A 672 kg underwater vehicle hangs from a titanium lifting plate. This part joins that plate to two aluminium rings of the pressure hull. Twelve a year.

- The rings have flats on top, 328 mm apart, each with two M12 threads 18 mm deep and 56 mm apart.
- The lifting plate is flat underneath, 440 × 92 × 10 mm, and its middle lies 161 mm aft of the forward ring's threads. It has eight holes for M12: four pairs 130 mm apart, 56 mm across.
- The plate's underside must clear the hull's outer cover, whose crown is 14 mm above the flats.
- The cover is cut out 448 × 96 mm round this part.
- Proof load: 26.4 kN upward. Sea water. The hull carries zinc anodes, and all screws are stainless steel in bare tapped holes.

The piece is a flat adapter between two hole patterns, so it is cut by laser from 15 mm plate, then drilled and tapped. 15 mm carries the lifting plate 1 mm over the cover's crown. 6061-T6 matches the rings. Hard anodising protects its faces but not its bare threads, which the titanium plate and the stainless bolts would corrode in sea water. The four countersinks must therefore be masked and left bare too, so that their screws connect the piece to the hull's zinc anodes.

Four countersunk M12 screws go down into the rings. Their heads must lie flush because the lifting plate covers them. The proof load puts 26,400 / 4 / 84 = 79 MPa in each if they share it evenly.

Eight M12 threads run right through for the lifting plate's bolts, which can come out without disturbing the hull. The closest thread and countersunk screw are 28 mm apart, so about 8.6 mm of metal stays between thread and head.

The outline is 440 × 92 mm, the same as the plate above, with 2 mm of air to the cover on each long side.

CAD program (build123d, mm):

```python
"""Lift beam. The origin is the middle of its underside, level with the rings' flats; x runs aft, z up.

RING_X and LIFT_X are places along the vehicle; the forward ring's threads lie at x = -161 here.
"""

from typing import NamedTuple
from build123d import *

UP = (0, 0, 1)
DOWN = (0, 0, -1)
SIDES = (-1, 1)  # port, starboard
PITCH = {2: 0.4, 3: 0.5, 4: 0.7, 5: 0.8, 6: 1, 8: 1.25, 10: 1.5, 12: 1.75, 16: 2}
TAP_DRILL = {2: 1.6, 3: 2.5, 4: 3.3, 5: 4.2, 6: 5, 8: 6.8, 10: 8.5, 12: 10.2, 16: 14}
CLEARANCE = {2: 2.4, 3: 3.4, 4: 4.5, 5: 5.5, 6: 6.6, 8: 9, 10: 11, 12: 13.5}
DRILL_POINT = 0.3  # 118 degrees, times the diameter
SUNK_HEAD = 2.24  # ISO 10642, times the thread
RING_PITCH = 328
RING_X = [620 + k * RING_PITCH for k in range(5)]
LIFT_Y = 28
LIFT_X = 1765
LIFT_L = 440
LIFT_W = 92
BEAM_T = 15
LIFT_PITCH = 130


class Bore(NamedTuple):
    """A round hole; depth is that of the full diameter."""

    at: tuple
    along: tuple
    d: float
    depth: float
    tap: float = 0
    tap_depth: float = 0
    pitch: float = 0
    sink: float = 0
    ream: float = 0
    flat: bool = False


def clear(m, at, along, depth, sunk=False):
    return Bore(at, along, CLEARANCE[m], depth + 1, sink=SUNK_HEAD * m * sunk)


def tapped(m, at, along, thread):
    return Bore(at, along, TAP_DRILL[m], thread + 2.5 * PITCH[m], m, thread)


def tapped_through(m, at, along, wall):
    return tapped(m, at, along, wall + 2 * PITCH[m])


def facing(at, way, x_dir=None):
    return Location(Plane(origin=at, x_dir=x_dir, z_dir=way))


def drill(bores):
    tools = []
    for b in bores:
        r = (b.ream or b.d) / 2
        mouth = b.tap / 2 or r
        wall = [(b.sink / 2 + 0.5, -0.5), (mouth, b.sink / 2 - mouth)] if b.sink else [(mouth, -0.5)]
        wall += [(mouth, b.tap_depth), (r, b.tap_depth)] if b.tap else []
        floor = [(r, b.depth), *([(b.d / 2, b.depth)] if b.ream else []), (0, b.depth + (0 if b.flat else DRILL_POINT * b.d))]
        half = Face(Wire.make_polygon([(u, 0, w) for u, w in [(0, -0.5), *wall, *floor]]))
        tools.append(Solid.revolve(half, 360, Axis.Z).moved(facing(b.at, b.along)))
    add(tools, mode=Mode.SUBTRACT)


LIFT_BOLTS = [((k - 1.5) * LIFT_PITCH, side * LIFT_Y) for k in range(4) for side in SIDES]
BEAM_SCREWS = [clear(12, (x - LIFT_X, side * LIFT_Y, BEAM_T), DOWN, BEAM_T, sunk=True) for x in RING_X[-2:] for side in SIDES]
BEAM_BORES = BEAM_SCREWS + [tapped_through(12, (x, y, BEAM_T), DOWN, BEAM_T) for x, y in LIFT_BOLTS]


def lift_outline(length=LIFT_L, holes=()):
    with BuildSketch() as base:
        RectangleRounded(length, LIFT_W, 6)
        if holes:
            with Locations(*holes):
                Circle(CLEARANCE[12] / 2, mode=Mode.SUBTRACT)
    return base.sketch


sketch = lift_outline()
thickness = BEAM_T
bores = BEAM_BORES

with BuildPart() as piece:
    extrude(sketch, thickness, dir=UP)
    if bores:
        drill(bores)

result = piece.part
```
